A small indoor robot looks for obstacles with an infrared range sensor under the front of its base board. This part holds the sensor there.

Datum: the board's underside on the centreline, 6 mm behind its front edge. Distances run backward and down.

- Sensor: body 21 × 8 × 8 mm, with two round eyes of 6 mm, 12 mm apart, standing 5 mm out of its front. It looks level and straight ahead.
- The sensor's lead leaves from its back.
- Board: pilot holes for 3.5 mm wood screws, 22 mm back and 8 mm to each side.
- Nothing may pass the board's front edge or hang more than 20 mm below it.
- Load: the sensor's 4 g, and feet that brush past.
- Two a year.

The sensor weighs nothing, so the part only has to aim it and shield it. I make it as one block, 27 mm wide and 15 mm high, with a pocket open at the back. The pocket is 0.5 mm larger than the body in width and height; the sensor slides in from behind, is glued, and its lead leaves the same way.

The eyes look through 6.5 mm holes in two short tubes. These end 1 mm ahead of the eyes, so a passing shoe meets the tube first, and still stay 2 mm behind the board's edge. Behind the pocket the block thins to a 3 mm flange, which leaves the lead free below it and takes the two screws in 4 mm holes.

Sintered PA12 suits two pieces a year, and the pocket and tubes need no support.

The part in build123d (millimetres):

```python
"""Range holder."""

from build123d import *

RANGER_DROP = 9
RANGER_W = 27
RANGER_PITCH = 12
RANGER_BODY = (21, 8, 8)
RANGER_HOLES = [(-8, 22), (8, 22)]
SHELL_PLAY = 0.5
CLEAR = {2.2: 2.4, 2.5: 2.8, 3: 3.4, 3.5: 4, 4: 4.5, 5: 5.5}  # clearance holes by screw
CUT = Mode.SUBTRACT
BACK = Plane((0, 0, 0), x_dir=(-1, 0, 0), z_dir=(0, 1, 0))


def block(x, y, z, mode=Mode.ADD):
    """A box between three pairs of coordinates."""
    with Locations((sum(x) / 2, sum(y) / 2, sum(z) / 2)):
        Box(*(abs(b - a) for a, b in (x, y, z)), mode=mode)


def rounds(points, d, z, mode=Mode.ADD, on=Plane.XY):
    """Bosses or holes of diameter d at points of a plane, between two heights."""
    with Locations(*[on.location * Pos(x, y, sum(z) / 2) for x, y in points]):
        Cylinder(d / 2, abs(z[1] - z[0]), mode=mode)


def span(width, middle=0):
    return middle - width / 2, middle + width / 2


RANGER_EYES = [(x, -RANGER_DROP) for x in span(RANGER_PITCH)]

with BuildPart() as holder:
    block(span(RANGER_W), (0, 12), (-RANGER_DROP - 6, 0))
    block(span(RANGER_W), (12, 28), (-3, 0))
    rounds(RANGER_EYES, 11, (-4, 0), on=BACK)
    rounds(RANGER_EYES, 6 + SHELL_PLAY, (-4, 2), CUT, BACK)
    block(span(RANGER_BODY[0] + SHELL_PLAY), (2, 12), span(RANGER_BODY[2] + SHELL_PLAY, -RANGER_DROP), CUT)
    rounds(RANGER_HOLES, CLEAR[3.5], (-3, 0), CUT)

result = holder.part
```
